A vanity mirror is built as a shallow box on a plinth. This part is the bottom of the box's frame. x is from the centreline, h from the plinth's top, depth from the frame's front.

- The side members have recesses for its ends, with floors at x = ±502.5.
- A 15 mm board that carries the mirror glass lies flush with the frame's front, its lower edge at h = 12.
- The back cover lies at depth 57. Its 4 mm screws enter 12 mm at h = 9, x = ±140 and ±430.
- M6 bolts from the plinth reach h = 17 at depth 28.5, x = 0, ±225 and ±450. Flanged nuts for an 8 mm hole are supplied, with a 13.7 mm barrel.
- Two support blocks stand on it at x = ±300, from h = 18.
- The box weighs about 25 kg and must not lift off when the mirror is pushed.
- It is hidden in use. Yearly need: 600.

The board behind the glass needs a ledge to stand on. A rebate 15 wide and 6 deep along the upper front edge gives it one at h = 12 and brings its face flush with the frame.

The rail is raw 18 mm MDF, 1,005 x 57 mm, since mirror and cover hide it. Its upper face meets the support blocks at h = 18, and the bolts stop 1 mm below that face.

The five nut holes are 8 mm and go right through. The nuts are driven in from above, so their flanges hold the box down if a push tries to lift it.

The cover's screws enter the rear edge, where MDF splits easily. Each gets a 2.8 mm pilot, 14 deep, for its 12 mm of thread. Rebate and nut holes are machined from the upper face, and the pilots are drilled in a jig.

The model, in OpenSCAD:

```openscad
// Bottom rail. Its upper face is z = 0, so h = z + 18; y runs to the rear from its middle, so depth = y + 28.5.

$fn = 96;

BOARD = 18;
THIN = 15;
SHEET = 4;
FACE_GLASS = 4;
CLAD_GLASS = 3;
BED = 0.5;  // silicone under a pane
MAIN_BED = 2;  // the main mirror's beads are thick, so that its board can swell and shrink
CLAD = CLAD_GLASS + BED;
GROOVE = 6;
PILOT = 2.8;
PILOT_L = 14;
INSERT_HOLE = 8;
MIRROR_W = 1036;
MIRROR_D = 67;
MIRROR_Y = 453;
CARRIER_Y = MIRROR_Y + FACE_GLASS + MAIN_BED;
COVER_Y = MIRROR_Y + MIRROR_D;
FRAME_W = MIRROR_W - 2 * CLAD;
RAIL_D = COVER_Y - SHEET - CARRIER_Y;
LEDGE = BOARD - GROOVE;  // what a rebate leaves of a rail
CARRIER_W = FRAME_W - 2 * LEDGE;
PLINTH_BOLTS = [-450, -225, 0, 225, 450];
RAIL_SCREWS = [-430, -140, 140, 430];
EPS = 0.01;

// rebate for the carrier
module rebate() {
    translate([-CARRIER_W / 2 - EPS, -RAIL_D / 2 - EPS, -GROOVE])
        cube([CARRIER_W + 2 * EPS, THIN + EPS, GROOVE + EPS]);
}

module pilots() {
    for (x = RAIL_SCREWS)
        translate([x, RAIL_D / 2 - PILOT_L, -BOARD / 2])
            rotate([-90, 0, 0])
                cylinder(d = PILOT, h = PILOT_L + EPS);
}

module rail() {
    difference() {
        translate([-CARRIER_W / 2, -RAIL_D / 2, -BOARD])
            cube([CARRIER_W, RAIL_D, BOARD]);
        rebate();
        pilots();
        for (x = PLINTH_BOLTS)
            translate([x, 0, -BOARD - EPS])
                cylinder(d = INSERT_HOLE, h = BOARD + 2 * EPS);
    }
}

rail();
```
